One body carries the pivots and gear seats of a prosthetic hand; 600 a year, under a glove. Points are (x, z) from the wrist face, y is depth.
- Frame: its back is y = 4.5. M3 screws (-12.75, 61.7), (-1.75, 61.7), (0, 30.5); 3 mm dowel (8, 35).
- Gear housing: 22 mm, axis (-7.25, 48.5), to y = 19; an 8 mm bearing behind. An M3 set screw from the -x side keys it, at y = 11, z = 48.5.
- Bushes: thumb (32.2, 68.2), two 10 × 6; fingers (-10.5, 70), two 7 × 5; pinion (10, 48.5), one 7 × 5.
- Sector, link and striker sweep y 4.8 to 14.05.
- Fingers' inner faces: y 8.1 and 21.6.
- Gear cover on y = 22: M2 (27.8, 53), (-18.3, 56.5), (-5, 34); 2.5 mm dowel (24.5, 59.7).
- Release pawl: 6.8 thick, 2.5 mm pin (-17.95, 40), sprung. The pin is also the gear cover's second dowel.
- Limit switch: (21.5, 38.5), at -30°.
- Web guard: M2 (9, 67.6), (20.5, 66.3).
- Shut stop: an 8.4 mm pin, 14.5 from the finger axis, lands at 47.4° with 860 N.

Two gear axes and two pivots must agree, so they share one block of 6061-T6, with all those seats milled in one set-up from the frame's side. Tumbling then takes off any edge that could cut the glove.

- The main plate runs from y = 14.4 to 22. Around the gear housing a pedestal steps forward to the frame. That leaves 9.9 mm beside it for sector, link and striker.
- The thumb boss is 12.3 mm long, to hold two 6 mm bushes. The finger barrel is as long, 11 mm across, with 2 mm of wall round its bushes.
- The shut stop is a rib with a hollow face of 4.5 mm radius, close to the pin's 4.2. It is 3.7 mm wide, and takes 860 / 3.7 = 232 N/mm. The two radii act as one of 4.2 × 4.5 / 0.3 = 63 mm. With a joint modulus of 57 GPa for the steel pin on aluminium, the contact peaks at √(232 × 57,000 / (π × 63)) = 258 MPa, on a strip 1.1 mm wide. 6061-T6 yields at 240 MPa in plain tension, but under a line contact only at some 1.7 × 240 = 408 MPa, so the face holds.
- The pawl lies in a pocket whose side limits its swing, with its spring in a hole beside it.
- The back is rebated 1 mm for the guard and the far finger's root.

The part in CadQuery (millimetres):

```python
"""Pivot plate."""

import math
import cadquery as cq


def polar(radius, angle, centre=(0, 0)):
    return centre[0] + radius * math.cos(math.radians(angle)), centre[1] + radius * math.sin(math.radians(angle))


def heading(a, b):
    return math.degrees(math.atan2(b[1] - a[1], b[0] - a[0]))


PITCH = {2: 0.4, 3: 0.5, 4: 0.7}  # ISO metric coarse
CLEAR = {2: 2.2, 3: 3.4, 4: 4.5}  # ISO 273 clearance holes
LEAD = 0.3  # lead-in chamfers
PIN_GRIP = 0.02  # interference of pressed pins, and the play of their free ends
SEAT = 0.005  # interference of a ball bearing in its seat
OUTPUT_PINION, WHEEL = (0.5, 10, 0.15), (0.5, 59, -0.15)
PINION, SECTOR = (0.6, 13, 0.25), (0.6, 86, -0.25)  # gears: module, teeth, profile shift


def centres(a, b):
    return a[0] * (a[1] + b[1]) / 2


PINION_AT = (10, 48.5)
MOTOR_AT = polar(centres(OUTPUT_PINION, WHEEL), 180, PINION_AT)
THUMB_AT = polar(centres(PINION, SECTOR), 41.5, PINION_AT)
FINGER_AT = (-10.5, 70)
THUMB_CRANK, FINGER_CRANK = polar(20, -103), polar(14.5, 58)
LINK_PIN_AT = (THUMB_AT[0] + THUMB_CRANK[0], THUMB_AT[1] + THUMB_CRANK[1])
CROSS_PIN_AT = (FINGER_AT[0] + FINGER_CRANK[0], FINGER_AT[1] + FINGER_CRANK[1])
SHUT = -9.7
FRAME_BACK_Y = 4.5
FRONT_SCREW_AT = (0, 30.5)
SPOT_D = 6
BACK_SCREWS, BACK_SCREW_Y = [(MOTOR_AT[0] + x, 61.7) for x in (-5.5, 5.5)], 18.8
DOWEL_AT = (8, 35)
DOWEL_D = 3
PLATE_TAP = 6.9
DOWEL_HOLE = 4.6
FAR_BUSH, THUMB_BUSH = (5, 7, 5), (8, 10, 6)
HOUSING_D = 22
DRIVE_SEAT_Y = 19
KEY_Y = 11
LARGE_BEARING = (4, 8, 3, 9.2)
BEARING_FLANGE_T = 0.6
LARGE_SEAT_D = LARGE_BEARING[1] - SEAT
LARGE_RECESS_D = LARGE_BEARING[3] + 0.4
PAWL_REACH, PAWL_ARM = 10.7, 8.5  # from the gear housing's axis to the pawl's pin, along x and z
PAWL_AT = (MOTOR_AT[0] - PAWL_REACH, MOTOR_AT[1] - PAWL_ARM)
PAWL_Y = 15
PAWL_T = 6.8
PAWL_FLOOR_Y = 14.8
TAIL_X = (-5.9, -2.6)
TAIL_STOP_X = -1.2
PAWL_POCKET = [(-8, -15, 2.5), (TAIL_STOP_X, -15, 2.5), (TAIL_STOP_X, -4.4), (2.8, -2.2, 2.5), (2.8, 11.6, 2.5), (-8, 11.6, 2.5)]
SPRING_L = 10.5
SPRING_HOLE_D, SPRING_Z, SPRING_SEAT_DEEP = 4.8, -7.5, 0.7
SPRING_HOLE_DEEP = SPRING_L - SPRING_SEAT_DEEP - (TAIL_STOP_X - TAIL_X[1]) - 0.1  # the spring's ends bear on the drill's cones
PLATE_Y, PLATE_BACK_Y, BARREL_Y, THUMB_BOSS_Y = 14.4, 22, 8.7, 9.7
BARREL, THUMB_BOSS = (*FINGER_AT, 5.5), (*THUMB_AT, 6.6)
PLATE_LEFT = [(-17.25, 55, 5), (-17.25, 42, 5), (-17.25, 31, 3), (*FRONT_SCREW_AT, 3.3)]
POSTS = [(*at, 3.1) for at in BACK_SCREWS]
PLATE_CIRCLES = [*PLATE_LEFT, (13.5, 49, 20), (40.6, 61.2, -4), THUMB_BOSS, (21.6, 76.2, -6.5), (3, 78, -6.8), BARREL]
PEDESTAL_RIGHT = [*PLATE_LEFT, (*DOWEL_AT, 3), (*PINION_AT, -5.1), (*MOTOR_AT, 12.1), POSTS[1]]
PEDESTAL_CIRCLES = [*PEDESTAL_RIGHT, POSTS[0]]
NECK_CIRCLES = [*PEDESTAL_RIGHT, (-2.6, 67.5, -2.6), BARREL]
PLATE_LEFT_X = PLATE_LEFT[0][0] - PLATE_LEFT[0][2]
KEY_PLACE = cq.Location(cq.Plane((PLATE_LEFT_X, KEY_Y, MOTOR_AT[1]), (0, 1, 0), (-1, 0, 0)))  # the set screw that keys the gear housing
BACK_TAP = 4.2  # M2 threads in the plate's back
STOP_Y, STOP_SEAT_R, STOP_SEAT_SPAN = (12.3, 16), 4.5, 16  # a rib behind the link, on which the cross pin lands as the hand shuts
STOP_FOOT, STOP_FILLET = [(1, 70.2, 1), (7.2, 69.6, 1)], 2.5
COVER_SCREWS = [(27.8, 53), (-18.3, 56.5), (-5, 34)]
COVER_DOWELS = [(24.5, 59.7), PAWL_AT]
COVER_DOWEL_D = 2.5
LINK_L = math.dist(LINK_PIN_AT, CROSS_PIN_AT)
SWITCH_AT, SWITCH_ANGLE, SWITCH_Y = (21.5, 38.5), -30, 16
SWITCH_PITCH = 6.5
SWITCH_SCREWS = [polar(side * SWITCH_PITCH / 2, SWITCH_ANGLE, SWITCH_AT) for side in (-1, 1)]
SWITCH_POCKET = [(-7.4, 5.6, 1.7), (-7.4, -2.1, 1.7), (13, -2.1, 1.7), (13, 5.6, 1.7)]  # runs out at the plate's edge
CROSS_COLLAR_D = 8.4
GUARD_Y = 21
GUARD_SCREWS = [(9, 67.6), (20.5, 66.3)]
GUARD_REBATE = [(-23, 63.2, 2.5), (-1, 63.2, 3), (3, 64.8, 3), (13.8, 64.8, 3), (17.8, 63.2, 3), (25.4, 63.2, 2.5), (25.4, 80, 2.5), (-23, 80, 2.5)]


def across(y, at=(0, 0), angle=0):
    """The workplane at station y; a sketch on it has the hand's x and z, and its normal points to -y."""
    x, z = polar(1, angle)
    return cq.Workplane(cq.Plane((at[0], y, at[1]), (x, 0, z), (0, -1, 0)))


def along(at, y, way=1):
    """A place on the axis through at, with the piece's z along y (way -1: against it)."""
    return cq.Location(cq.Plane((at[0], y, at[1]), (1, 0, 0), (0, way, 0)))


def closed(arcs):
    """A sketch bounded by arcs (start, middle, end), with straight lines between them."""
    outline = cq.Sketch()
    for (start, middle, end), following in zip(arcs, arcs[1:] + arcs[:1]):
        if math.dist(start, end) > 1e-6:
            outline = outline.arc(start, middle, end)
        if math.dist(end, following[0]) > 1e-6:
            outline = outline.segment(end, following[0])
    return outline.assemble()


def cornered(corners):
    """A polygon through (x, y) or (x, y, corner radius)."""
    arcs = []
    for before, (x, y, *radius), after in zip(corners[-1:] + corners, corners, corners[1:] + corners[:1]):
        radius, coming = sum(radius), heading(before, (x, y))
        turn = (heading((x, y), after) - coming + 180) % 360 - 180
        side = math.copysign(90, turn)
        centre = polar(radius, coming + side, polar(-radius * abs(math.tan(math.radians(turn / 2))), coming, (x, y)))
        arcs.append([polar(radius, coming - side + turn * part, centre) for part in (0, 0.5, 1)])
    return closed(arcs)


def belted(circles):
    """The outline that runs anticlockwise round circles (x, y, radius); a negative radius is a hollow."""
    normals = [heading(a, b) - math.degrees(math.acos((a[2] - b[2]) / math.dist(a[:2], b[:2]))) for a, b in zip(circles, circles[1:] + circles[:1])]
    arcs = []
    for (x, y, radius), coming, going in zip(circles, normals[-1:] + normals, normals):
        turn = (going - coming) % 360 if radius >= 0 else -((coming - going) % 360)
        arcs.append([polar(radius, coming + turn * part, (x, y)) for part in (0, 0.5, 1)])
    return closed(arcs)


def turned(profile):
    """A piece turned about z from its half section."""
    return cq.Workplane("XZ").polyline(profile).close().revolve(360, (0, 0, 0), (0, 1, 0)).val()


def drilled(diameter, depth, lead=0):
    """What a drill removes from z = 0 down to the depth, with its point."""
    mouth = [(diameter / 2 + lead, 0), (diameter / 2, -lead)] if lead else [(diameter / 2, 0)]
    return turned([(0, 0), *mouth, (diameter / 2, -depth), (0, -depth - 0.18 * diameter)])


def tap_drill(size, depth):
    """Diameter and depth of the hole under a thread of that depth."""
    return size - PITCH[size], depth + 2 * PITCH[size]


def tapped(size, depth):
    """A blind thread from z = 0 down to the depth, and the drilled hole under it."""
    core, deep = tap_drill(size, depth)
    return turned([(0, 0), (size / 2, 0), (size / 2, -depth), (core / 2, -depth), (core / 2, -deep), (0, -deep - 0.18 * core)])


def cut(piece, tool, *places):
    """Takes the tool out of the piece, at each place."""
    for place in places:
        piece = piece.cut(cq.Workplane(obj=tool.moved(place)))
    return piece


def from_front(y, *points):
    return [along(at, y, way=-1) for at in points]


def from_back(y, *points):
    return [along(at, y) for at in points]


SPRING_HOLE_PLACE = cq.Location(cq.Plane((PAWL_AT[0] + TAIL_STOP_X, PAWL_Y + PAWL_T / 2, PAWL_AT[1] + SPRING_Z), (0, 1, 0), (-1, 0, 0)))


def cross_pin_angle(thumb):
    """Where the link holds the cross pin, about the fingers' pivot, with the thumb at that angle."""
    pin = polar(math.hypot(*THUMB_CRANK), heading((0, 0), THUMB_CRANK) - thumb, THUMB_AT)
    crank, span = math.hypot(*FINGER_CRANK), math.dist(FINGER_AT, pin)
    return heading(FINGER_AT, pin) + math.degrees(math.acos((crank**2 + span**2 - LINK_L**2) / (2 * crank * span)))


def stop_rib():
    """Its hollow face lies square to the cross pin's way."""
    angle = cross_pin_angle(SHUT)
    seat = polar(STOP_SEAT_R - CROSS_COLLAR_D / 2, angle + 90, polar(math.hypot(*FINGER_CRANK), angle, FINGER_AT))
    upper, lower = [(*polar(STOP_SEAT_R + 1.21, angle - 90 + side * STOP_SEAT_SPAN, seat), 1.2) for side in (1, -1)]
    return belted([*STOP_FOOT, upper, (*seat, -STOP_SEAT_R), lower])


def stop_outline():
    """The plate's outline with the rib blended into it."""
    left, right = [cq.selectors.NearestToPointSelector((x + side * r, 71, 0)) for (x, _, r), side in zip(STOP_FOOT, (-1, 1))]
    return belted(PLATE_CIRCLES).face(stop_rib()).clean().vertices(left + right).fillet(STOP_FILLET).reset()


plate = (
    across(PLATE_BACK_Y).placeSketch(belted(PLATE_CIRCLES)).extrude(PLATE_BACK_Y - PLATE_Y)
    .union(across(PLATE_Y).placeSketch(belted(NECK_CIRCLES)).extrude(PLATE_Y - BARREL_Y))
    .union(across(BARREL_Y).placeSketch(belted(PEDESTAL_CIRCLES)).extrude(BARREL_Y - FRAME_BACK_Y))
    .union(across(PLATE_Y, THUMB_AT).circle(THUMB_BOSS[2]).extrude(PLATE_Y - THUMB_BOSS_Y))
    .union(across(STOP_Y[1]).placeSketch(stop_outline()).extrude(STOP_Y[1] - PLATE_Y))
    .union(across(PLATE_Y).placeSketch(stop_rib()).extrude(PLATE_Y - STOP_Y[0]))
    .cut(across(SWITCH_Y, SWITCH_AT, SWITCH_ANGLE).placeSketch(cornered(SWITCH_POCKET)).extrude(SWITCH_Y - PLATE_Y))
    .cut(across(PLATE_BACK_Y).placeSketch(cornered(GUARD_REBATE)).extrude(PLATE_BACK_Y - GUARD_Y))
)

seat = [(0, FRAME_BACK_Y), (HOUSING_D / 2 + LEAD, FRAME_BACK_Y), (HOUSING_D / 2, FRAME_BACK_Y + LEAD), (HOUSING_D / 2, DRIVE_SEAT_Y), (LARGE_SEAT_D / 2, DRIVE_SEAT_Y),
        (LARGE_SEAT_D / 2, PLATE_BACK_Y - BEARING_FLANGE_T), (LARGE_RECESS_D / 2, PLATE_BACK_Y - BEARING_FLANGE_T), (LARGE_RECESS_D / 2, PLATE_BACK_Y), (0, PLATE_BACK_Y)]
plate = plate.cut(cq.Workplane("XY", origin=(MOTOR_AT[0], 0, MOTOR_AT[1])).polyline(seat).close().revolve(360, (0, 0, 0), (0, 1, 0)))

for at, diameter, front, back in ((FINGER_AT, FAR_BUSH[1], BARREL_Y, GUARD_Y), (PINION_AT, FAR_BUSH[1], PLATE_Y, PLATE_BACK_Y),
                                  (THUMB_AT, THUMB_BUSH[1], THUMB_BOSS_Y, PLATE_BACK_Y)):
    plate = cut(plate, drilled(diameter, (back - front) / 2, LEAD), *from_front(front, at), *from_back(back, at))

plate = plate.cut(across(PLATE_BACK_Y, PAWL_AT).placeSketch(cornered(PAWL_POCKET)).extrude(PLATE_BACK_Y - PAWL_FLOOR_Y))
plate = cut(plate, drilled(SPRING_HOLE_D, SPRING_HOLE_DEEP), SPRING_HOLE_PLACE)
plate = cut(plate, drilled(CLEAR[3], PLATE_BACK_Y - FRAME_BACK_Y), *from_back(PLATE_BACK_Y, *BACK_SCREWS))
plate = plate.cut(across(PLATE_BACK_Y).pushPoints(BACK_SCREWS).circle(SPOT_D / 2).extrude(PLATE_BACK_Y - BACK_SCREW_Y))
plate = cut(plate, tapped(3, PLATE_TAP), *from_front(FRAME_BACK_Y, FRONT_SCREW_AT))
plate = cut(plate, drilled(DOWEL_D - PIN_GRIP, DOWEL_HOLE, LEAD), *from_front(FRAME_BACK_Y, DOWEL_AT))
plate = cut(plate, drilled(2, PLATE_BACK_Y - SWITCH_Y), *from_front(SWITCH_Y, *SWITCH_SCREWS))
plate = cut(plate, tapped(2, BACK_TAP), *from_back(PLATE_BACK_Y, *COVER_SCREWS), *from_back(GUARD_Y, *GUARD_SCREWS))
plate = cut(plate, drilled(COVER_DOWEL_D - PIN_GRIP, DOWEL_HOLE), *from_back(PLATE_BACK_Y, COVER_DOWELS[0]), *from_back(PAWL_FLOOR_Y, PAWL_AT))
plate = cut(plate, drilled(3, 5), KEY_PLACE)

result = plate
```
